When a finger bends at the knuckle, its tip should curl by itself. A link between two studs does that, and you are designing the link.

Seen from the side, with the knuckle as datum, x to the back of the hand and z toward the arm, the straight finger has its studs at (4.6, −3.9) and (−4.6, −45.9). The first stays with the hand, the second moves with the fingertip. Both are 2.5 mm thick. The servo's face and the studs' heads leave 1.45 mm of depth. A rubber sleeve covers everything, so the link can't be oiled after assembly.

Gripping always pulls on the link, with up to 120 N when the finger is straight. Over its life it turns on both studs by up to 80 degrees. Ten fingers a robot make 3,000 a year.

A part that is only pulled can be a flat strip. The studs are √(9.2² + 42²) = 43.0 mm apart, and that is the distance between the holes.

I use 1 mm stainless 304, which leaves 0.45 mm of the depth free so that the strip can't jam. It doesn't rust under the sleeve. The ends have a radius of 2.6 mm and the holes are 2.7, so 1.25 mm of metal stays on each side: 120 N / 2.5 mm² = 48 MPa, far below yield.

The holes have 0.2 mm of play on the studs, enough to turn freely. They still need grease: the pull presses each stud with 120 N / (2.5 mm × 1 mm) = 48 MPa, and dry stainless on steel would gall and wear. Both studs get a dab of it at assembly, before the sleeve goes on. The play shows as slack in the fingertip, and not a little. The two holes let the link shift by 0.4 mm, it passes the fingertip's joint at only 3.7 mm, and the finger ends 42 mm beyond that joint: 0.4 × 42 / 3.7 = 4.5 mm when the finger is straight. Gripping takes it up, but a free fingertip can wobble by that much.

Laser cutting makes outline and holes in one pass. Tumbling then takes off the burrs that would cut the rubber.

The part in OpenSCAD (millimetres):

```openscad
// Finger link, lying flat: the hole for the hand's stud is at the origin, the fingertip's lies along +x, and z is the thickness.

$fn = 96;
eps = 0.01;

function polar(r, angle) = [r * cos(angle), r * sin(angle)];

PROXIMAL = 42;
LINK_Y = [6.8, 7.8];
FINGER_PIN = 2.5;
GROUND_PIN = polar(6, -40);
TIP_PIN = polar(6, 220);
FINGER_LINK = norm([GROUND_PIN[0] - TIP_PIN[0], PROXIMAL]);
LINK_R = 2.6;

module finger_link() {
    thickness = LINK_Y[1] - LINK_Y[0];
    difference() {
        linear_extrude(thickness)
            hull()
                for (x = [0, FINGER_LINK])
                    translate([x, 0]) circle(LINK_R);
        for (x = [0, FINGER_LINK])
            translate([x, 0, -eps])
                cylinder(d = FINGER_PIN + 0.2, h = thickness + 2 * eps);
    }
}

finger_link();
```
